Each tooth of a small 230 V motor's stator is wound with its own coil. At both ends of the tooth something must keep the wire off the iron and stop the end turns from sliding in or out. Twelve teeth with two ends each make 480,000 pieces a year.

Datum: motor axis and stack end face, tooth along +x.

- Tooth: 2.6 mm wide from x = 10.95 to 16, where the yoke begins. Toward the rotor it widens into a shoe, 4 mm across at x = 10.15, which ends at the bore, at 9.8 mm radius. A 1 mm hole in the yoke at x = 16.6 is free for locating.
- Next tooth: 30° round.
- Slot liners, 0.2 mm thick, stand 2 mm out of the stack along both flanks.
- Coil: from x = 11.15 to 15.8, built 1.22 mm deep at the inner end and 2.47 mm at the outer.
- Rotor: 9.45 mm radius.
- Aluminium: 5.1 mm above the stack and at 17.7 mm radius, with a 0.25 mm paper between.
- At one end of the motor, a barbed 0.5 mm pin is pressed 2 mm in at x = 10.55.
- Winding temperature: 116 °C.

At 480,000 a year and 116 °C, a flame-retardant, glass-filled PBT moulding fits. One shape serves both ends of the stack, so the pin hole is simply left empty at one of them.

An arm as wide as the tooth, 2.6 mm, and 2 mm high carries the end turns level with the liners' edges. The liners lap its sides, so wire never meets iron at the corner.

The coil then rises to 2 + 2.47 = 4.47 mm at its outer end. A flange 4.5 mm high backs it there and still leaves room for the paper. The flange stops at 17.3 mm radius and 0.1 mm short of the slot's middle, so neighbours don't collide. At the inner end, where the coil reaches 3.22 mm, a 4 mm tip holds it; the tip starts at x = 9.95, 0.5 mm clear of the rotor.

A 0.9 mm peg finds the hole in the yoke. The pin's hole is 0.46 mm, so the barb grips. Everything but the peg stands on one side of the stack's plane, where the mould parts, with 0.5 degrees of draft on tip and flange.

The part in CadQuery (millimetres):

```python
"""End insulator. Carries the tooth's outline on between the cuffs of two liners, with a tip and a flange that hold the end turns."""

import math
import cadquery as cq

TEETH = 12
TOOTH_W, SHOE_HALF, SHOE_X, TOOTH_X, YOKE_X = 2.6, 2, 10.15, 10.95, 16
PEG_R = 16.6
PEG_D = 0.9
PEG_L = 1.4
LINER_CUFF = 2
INSULATOR_R, FLANGE_H, FLANGE_GAP = 17.3, 4.5, 0.1
TIP_X, TIP_HALF, TIP_H = 9.95, 1.6, 4
COIL_X = (11.15, 15.8)
TERMINAL_R = 10.55
TERMINAL_HOLE = 0.46
TERMINAL_DEPTH = 2


def slope(length, degrees):
    return length * math.tan(math.radians(degrees))


SLOT_ANGLE = 360 / TEETH


def beside_middle(x, off):
    """The point at x that lies this far short of the slot's middle line."""
    return x, slope(x, SLOT_ANGLE / 2) - off / math.cos(math.radians(SLOT_ANGLE / 2))


half = TOOTH_W / 2
shoulder = TOOTH_X - (TIP_HALF - half) * (TOOTH_X - SHOE_X) / (SHOE_HALF - half)
tip = [(TIP_X, TIP_HALF), (shoulder, TIP_HALF), (TOOTH_X, half), (COIL_X[0], half)]
rim_angle = math.radians(SLOT_ANGLE / 2) - math.asin(FLANGE_GAP / INSULATOR_R)
rim_x, rim_y = INSULATOR_R * math.cos(rim_angle), INSULATOR_R * math.sin(rim_angle)
flange_x, flange_y = beside_middle(YOKE_X, FLANGE_GAP)

insulator = (
    cq.Workplane("XY")
    .polyline([(x, -y) for x, y in tip] + tip[::-1])
    .close()
    .extrude(TIP_H, taper=0.5)
)
flange = (
    cq.Workplane("XY")
    .moveTo(flange_x, -flange_y)
    .lineTo(rim_x, -rim_y)
    .threePointArc((INSULATOR_R, 0), (rim_x, rim_y))
    .lineTo(flange_x, flange_y)
    .close()
    .extrude(FLANGE_H, taper=0.5)
)
# the arm under the end turns
arm = cq.Workplane("XY", origin=(TERMINAL_R, 0, 0)).box(
    PEG_R - TERMINAL_R, TOOTH_W, LINER_CUFF, centered=(False, True, False)
)
peg = cq.Workplane("XY", origin=(PEG_R, 0, 0)).circle(PEG_D / 2).extrude(-PEG_L)
terminal_hole = (
    cq.Workplane("XY", origin=(TERMINAL_R, 0, TIP_H))
    .circle(TERMINAL_HOLE / 2)
    .extrude(-TERMINAL_DEPTH)
)

result = insulator.union(flange).union(arm).union(peg).cut(terminal_hole)
```
